A hardened rocker, 6 mm thick with a 9 mm H6 bore, swings 34° on this replaceable bearing under up to 320 N of side load, in dust, with grease renewed every million cycles. Heights are from the face of the aluminium rib that carries it: the rib has an 8 mm H7 seat 4.5 mm deep, the rocker must run 1 mm above the face with about 0.1 mm of end float, and two slides stand 0.9 mm proud on either side, 12 mm apart. An M6 bolt with a 0.4 mm fillet under its flat head passes through and clamps the bearing, not the rocker, with 3.3 kN, or 4.4 kN at most; 25 a year.

Against a hardened bore the softer part should be the cheap one, so I turn this from hard-drawn phosphor bronze. One chucking keeps journal, collar and spigot true to each other.

The journal is 8.97 mm across, for 0.03 mm of play, and 6.1 mm long, so the clamped bolt leaves the rocker its 0.1 mm. A groove 1.1 mm wide at mid-height stores grease. Pressure is about 320 / (9 × 4.3) = 8.3 MPa.

A collar 1 mm thick sets the rocker's height; at 11.5 mm across it passes between the slides. The 8.02 mm spigot presses 3 mm into the seat and cannot bottom.

The 6.2 mm bore has a 0.3 mm chamfer that clears the bolt's fillet. The end ring left is 18.7 mm², so clamping gives 176 MPa, and 235 MPa at the worst, which is why the bronze must be hard-drawn.

The model, in CadQuery:

```python
"""Pivot sleeve. Spigot, thrust collar and journal; z = 0 lies on the rib."""

import cadquery as cq

LEAD_IN = 0.3
ROCKER_T = 6
JOURNAL_D, JOURNAL_PLAY, END_FLOAT = 9, 0.03, 0.1
GREASE_GROOVE_W, GREASE_GROOVE_DEPTH = 1.1, 0.25
THRUST_D, THRUST_T = 11.5, 1  # its collar carries the rocker, and passes between the slides
SEAT_D = 8
SEAT_PRESS = 0.02
SLEEVE_IN = 3
SLEEVE_BORE = 6.2
JOURNAL_L = ROCKER_T + END_FLOAT
SLEEVE_H = THRUST_T + JOURNAL_L


def revolved(section):
    """A half section in (radius, z), revolved about z."""
    return section.revolve(360, (0, 0, 0), (0, 1, 0))


bore, spigot, collar, journal = SLEEVE_BORE / 2, (SEAT_D + SEAT_PRESS) / 2, THRUST_D / 2, (JOURNAL_D - JOURNAL_PLAY) / 2
sleeve = revolved(
    cq.Workplane("XZ")
    .polyline([(bore, -SLEEVE_IN), (spigot, -SLEEVE_IN), (spigot, 0), (collar, 0), (collar, THRUST_T), (journal, THRUST_T),
               (journal, SLEEVE_H), (bore, SLEEVE_H)])
    .close()
)
sleeve = sleeve.faces(">Z").edges().chamfer(LEAD_IN)
sleeve = sleeve.faces("<Z").edges(cq.selectors.RadiusNthSelector(-1)).chamfer(LEAD_IN)
groove = revolved(
    cq.Workplane("XZ")
    .moveTo(journal, THRUST_T + ROCKER_T / 2)
    .rect(2 * GREASE_GROOVE_DEPTH, GREASE_GROOVE_W)
)

result = sleeve.cut(groove)
```
